Robot arm links are joined by a ring of twelve countersunk M6 screws set in a shallow groove. The screw heads need a cover that keeps cardboard dust out of their sockets and that a fitter can take off by hand.

- Groove floor: 184 mm in diameter, 16 mm wide, 1 mm deep. The link beside it is 186 mm across.
- The countersinks are 13.9 mm wide and centred in the groove; the heads lie 0.25 mm below its floor.
- Once the links are joined, nothing can be slipped over the arm's end. The cover may be put round the 186 mm link before that, and wait beside the groove until the screws are in.
- It must stay put while the arm swings, and come off and go back many times without tools.
- No load apart from its own grip; room temperature up to a warm motor housing.
- Three joints per arm, 150 arms a year: 450.

A closed elastic ring needs no clasp and leaves no joint for dust, so I mould it in silicone, which stays elastic on a warm housing. One simple mould makes all 450.

The bore is 180 mm, 4 mm under the groove's floor, and the outside is 183 mm. In place the ring is stretched by 2.2% when cold and lies flat; the groove's flanks keep it from wandering. To pass over the 186 mm link it stretches by 3.3%, which a fitter manages with his fingers.

The warm housing sets the bore. Silicone grows by about 0.025% a degree and the aluminium link by a tenth of that. A bore of 183 mm would give a stretch of only 0.5%, which is gone once both are some 24 degrees warmer. At 60 °C such a ring would be about 0.7 mm too wide for the groove's floor, and could shift and let dust in. With 180 mm the ring is still stretched by 1.3% at 60 °C, and keeps its grip.

It is moulded 15.8 mm wide, and the stretch draws it in to 15.6 mm, so it drops between the flanks with 0.2 mm on each side and still covers the 13.9 mm countersinks by about 0.9 mm. The wall is 1.5 mm in a 1 mm groove. The ring therefore stands about 0.5 mm proud, and a thumb can catch its edge and roll it out.

CAD program (build123d, mm):

```python
"""Large band."""

import math
from types import SimpleNamespace as Sizes
from build123d import *

PITCH = {2: 0.4, 3: 0.5, 4: 0.7, 5: 0.8, 6: 1, 8: 1.25, 10: 1, 12: 1.75, 16: 1.5, 18: 1, 40: 1.5}
BAND_T = 1
BAND_GRIP = 2  # on the radius, under the groove's floor; enough to hold on a housing at 60 °C
BAND_WALL = 1.5
COUPLING_L = Sizes(name="Large", r=93, bore=162, depth=18, band=16, screw=6, length=20, count=12, rim=12)
STEP = 1.5


def hole_shape(holes):
    """One hole, from its mouth down: countersink, thread, core hole and the drill's point."""
    r, sink = holes.d / 2, holes.countersink / 2
    core = round(holes.d - PITCH[holes.d], 1) / 2 if 0 < holes.thread < holes.depth else r
    mouth = [(0, 0.1), (sink + 0.1, 0.1), (r, r - sink)] if sink else [(0, 0), (r, 0)]
    run_out = [(r, -holes.thread), (core, -holes.thread)] if core < r else []
    return turned([*mouth, *run_out, (core, -holes.depth), (0, -holes.depth - 0.36 * core * (holes.kind == "blind"))])


def drill(*patterns):
    for holes in patterns:
        shape = hole_shape(holes)
        with Locations(*holes.places):
            add(shape, mode=Mode.SUBTRACT)


def chamfered(points):
    """A closed outline from corners (a, b) or (a, b, chamfer)."""
    out = []
    for before, here, after in zip(points[-1:] + points[:-1], points, points[1:] + points[:1]):
        for other in (before, after) if len(here) == 3 else (here,):
            share = here[2] / math.dist(here[:2], other[:2]) if len(here) == 3 else 0
            out.append((here[0] + (other[0] - here[0]) * share, here[1] + (other[1] - here[1]) * share))
    return out


def outline(points, plane=Plane.XZ):
    """A sketch from its corners; on the XZ plane it is the half section of a turned piece."""
    with BuildSketch(plane) as sketch:
        with BuildLine():
            Polyline(*chamfered(list(points)), close=True)
        make_face()
    return sketch.sketch


def turned(profile, *patterns):
    with BuildPart() as piece:
        revolve(outline(profile), Axis.Z)
        drill(*patterns)
    return piece.part


def ring(bore, outside, z, width):
    return turned([(bore / 2, z), (outside / 2, z), (outside / 2, z + width), (bore / 2, z + width)])


c = COUPLING_L

result = ring(2 * (c.r - BAND_T - BAND_GRIP), 2 * (c.r - BAND_T - BAND_GRIP + BAND_WALL), -STEP - c.band + 0.1, c.band - 0.2)
```
